Please design the metal blade that cuts into an insulated wire and connects it to a circuit board. A panel has 192 of them, which makes 3.84 million a year.

Heights are from the board's top. The blade stands in a plastic block: a seat 4.1 x 0.4 mm from height 1.0 to 2.3, then a groove 4.25 x 0.68 mm up to the block's top at 12.5. Under the seat a 1.1 mm hole leads through block and board; the board is 1.6 thick. The wire crosses the blade at 45 degrees, pushed down by a punch-down tool until its insulation rests at height 9. Copper diameters run from 0.40 to 0.644 mm, and the joint must hold for years without being touched. Current is 0.5 A, indoors.

The joint lasts only if the metal keeps pressing on the copper, so the blade is spring-temper phosphor bronze, 0.4 mm thick, tin plated all over.

Its slot is 0.33 mm wide, less than the thinnest conductor. A V mouth, 2 mm wide and 1.5 deep, guides the wire in and cuts its insulation. The parallel part runs from 8.2 to about 10.5 high, where a wire resting at 9 has its copper. Below it an eye 1.2 mm wide reaches down to 2.9, which gives two prongs, rooted some 6 mm below the wire, that can spread and twist in the groove. Whether they hold the full range of wires has to be tested.

The body is 4 mm wide and tapers to 3.2 at the top. Barbs 4.2 mm across bite into the seat, and the lower edge stands on its floor, which takes the tool's push. A 0.8 mm tail ends 1.5 mm below the board for solder.

It is flat, so one die blanks it from strip without a bend.

The part in FreeCAD (millimetres):

```python
"""Blade."""

import FreeCAD as App
import Part
from FreeCAD import Vector

TAIL_L = 3.1
BITE = 0.05
BLADE_W = 4
BLADE_TIP = 3.2
BLADE_T = 0.4
BLADE_Z = 1
BLADE_TOP = 11.8
BLADE_TAIL = 0.8
BLADE_SLOT, EYE_W, EYE_Z = 0.33, 1.2, (2.9, 8.2)  # the eye lets each prong spring 0.16 at 10 N: enough for 0.644 copper square to the blade; at 45 degrees it asks for more, hence the test


def both_sides(half):
    """The points of a right half, followed by their mirror images."""
    return half + [(-x, z) for x, z in half[::-1]]


def at(x, z):
    """A point on the front face of the blade."""
    return Vector(x, -BLADE_T / 2, z)


def plate(edges):
    """A closed outline on the front face, as thick as the blade."""
    return Part.Face(Part.Wire(edges)).extrude(Vector(0, BLADE_T, 0))


def polygon(points):
    """The edges of a closed polygon on the front face."""
    return Part.makePolygon([at(x, z) for x, z in points + points[:1]]).Edges


side, root = BLADE_W / 2, EYE_Z[0] + EYE_W / 2
eye_middle = sum(EYE_Z) / 2

tail = Part.makeBox(BLADE_TAIL, BLADE_T, TAIL_L + EYE_Z[0], at(-BLADE_TAIL / 2, -TAIL_L))
tail = tail.makeFillet(0.3, [e for e in tail.Edges if abs(e.tangentAt(e.FirstParameter).y) > 0.99])

blade = plate(polygon(both_sides([(side, BLADE_Z), (side, BLADE_Z + 0.3), (side + 2 * BITE, BLADE_Z + 0.9), (side, BLADE_Z + 0.9),  # barbs
                                  (side, root), (BLADE_TIP / 2, BLADE_TOP)])))
blade = blade.fuse(tail).removeSplitter()

r, top = EYE_W / 2, EYE_Z[1] - EYE_W / 2
eye = plate([
    Part.Arc(at(-r, root), at(0, EYE_Z[0]), at(r, root)).toShape(),
    Part.LineSegment(at(r, root), at(r, top)).toShape(),
    Part.Arc(at(r, top), at(0, EYE_Z[1]), at(-r, top)).toShape(),
    Part.LineSegment(at(-r, top), at(-r, root)).toShape(),
])
slot = Part.makeBox(BLADE_SLOT, BLADE_T, BLADE_TOP, at(-BLADE_SLOT / 2, eye_middle))
mouth = plate(polygon([(0, BLADE_TOP - 1.5), (1, BLADE_TOP), (-1, BLADE_TOP)]))  # bevelled mouth that cuts the insulation

result = blade.cut(eye).cut(slot).cut(mouth).removeSplitter()
Part.show(result)
```
